Under a spraying drone's frame, equipment hangs on short posts that pass through the thin plastic belly. Design the post.

- Datum: underside of the frame plate. The plate is 3 mm thick with a 4.5 mm hole; directly above it is an M4 thread 11 mm deep, on the same axis.
- The belly's outer face lies 30 mm below the datum. Its skin is 2 mm thick, with a 7.5 mm hole.
- The equipment bears on the post's lower end, and its M4 screws enter 9 mm from below.
- The screws' clamping force must not squeeze the belly, but the belly must be held up.
- Worst load: 80 N pull, from 2 kg of nose equipment overhanging at 3 g.
- Spray mist and wash water outside.
- 4,000 a year.

The post has to join two threads in line and pass a skin without loading it. I turn it from 8 mm hexagon bar in 6061-T6, so a spanner holds it anywhere along the hexagon and no flats need milling. Once the belly is on, no spanner reaches it, and a screw being undone could turn the post out of its thread. So the stud is tightened before that, with thread lock.

It is 30 mm long, from plate to belly face. On top is a 10 mm M4 stud: 3 mm pass the plate and 7 mm engage above, short of the thread's end. The foot is tapped M4, 11 mm deep, for screws that enter 9 mm.

The last 2.3 mm of the foot are turned down to 6.5 mm. This pilot passes the 7.5 mm hole and ends level with the belly's outer face, so that the screw can clamp metal on metal. The hexagon above it forms a shoulder inside the skin, and the equipment's face holds the skin up from below.

The pilot is 0.3 mm longer than the skin is thick. With a pilot of only 2 mm, a skin moulded 0.1 mm too thick would be squeezed by that 0.1 mm before metal meets metal. The gap of 0.5 mm round the pilot would also let wash water in, so a bead of silicone goes round the hole, under the shoulder, when the belly is fitted. It fills the 0.3 mm too, so the skin can't rattle. The foot's end is wiped clean, and the screws are tightened while the bead is soft.

The 80 N pull on an M4 stud of 8.8 mm² is 9 MPa, so the spanner size sets the section, not strength.

The model, in build123d:

```python
"""Belly post. z is up from its foot, which is level with the belly's outer face; the plate's underside, the brief's datum, is at z = 30.

PLATE_Z, PLATE_TOP and BELLY_Z count from the middle of the frame, and only give the post's length.
"""

from build123d import *

COLLAR_AF = 64
PLATE_T, PLATE_Z = 3, COLLAR_AF / 2
PLATE_TOP = PLATE_Z + PLATE_T
STANDOFF_AF, STANDOFF_THREAD, POST_STUD = 8, 11, 10
POST_PILOT = 6.5  # passes through the belly, so that the screws clamp metal on metal
SHELL_WALL = 2
PILOT_L = SHELL_WALL + 0.3  # spares a skin moulded too thick, and leaves room for a bead of silicone under the shoulder
BELLY_Z = -65
UP, DOWN = (Align.CENTER, Align.CENTER, Align.MIN), (Align.CENTER, Align.CENTER, Align.MAX)
CUT = Mode.SUBTRACT


def outline(points):
    """A face through (x, y) corners; a third number rounds that corner."""
    face = Face(Wire.make_polygon([p[:2] for p in points]))
    for x, y, radius in (p for p in points if len(p) > 2):
        face = face.fillet_2d(radius, [face.vertices().sort_by_distance((x, y, 0))[0]])
    return face if face.normal_at().Z > 0 else -face


def half_section(outside, bore=0):
    """The section of a round piece: its outside as (r, z) from below, and its bore as a radius or likewise."""
    inside = bore if isinstance(bore, list) else [(bore, outside[0][1]), (bore, outside[-1][1])]
    return Plane.XZ * outline(outside + inside[::-1])


def make_hex_post(af, length, d, thread, stud=0):
    """A hexagon post, tapped at its foot, and at its head tapped too or ending in a stud."""
    with BuildPart() as post:
        with BuildSketch():
            RegularPolygon(af / 2, 6, major_radius=False)
        extrude(amount=length)
        Cylinder(d / 2, thread, align=UP, mode=CUT)
        with Locations((0, 0, length)):
            if stud:
                Cylinder(d / 2, stud, align=UP)
            else:
                Cylinder(d / 2, thread, align=DOWN, mode=CUT)
    return post.part


POST_L = -PLATE_TOP - BELLY_Z

with BuildPart() as post:
    add(make_hex_post(STANDOFF_AF, POST_L, 4, STANDOFF_THREAD, POST_STUD))
    revolve(half_section([(STANDOFF_AF, 0), (STANDOFF_AF, PILOT_L)], POST_PILOT / 2), Axis.Z, mode=CUT)

result = post.part
```
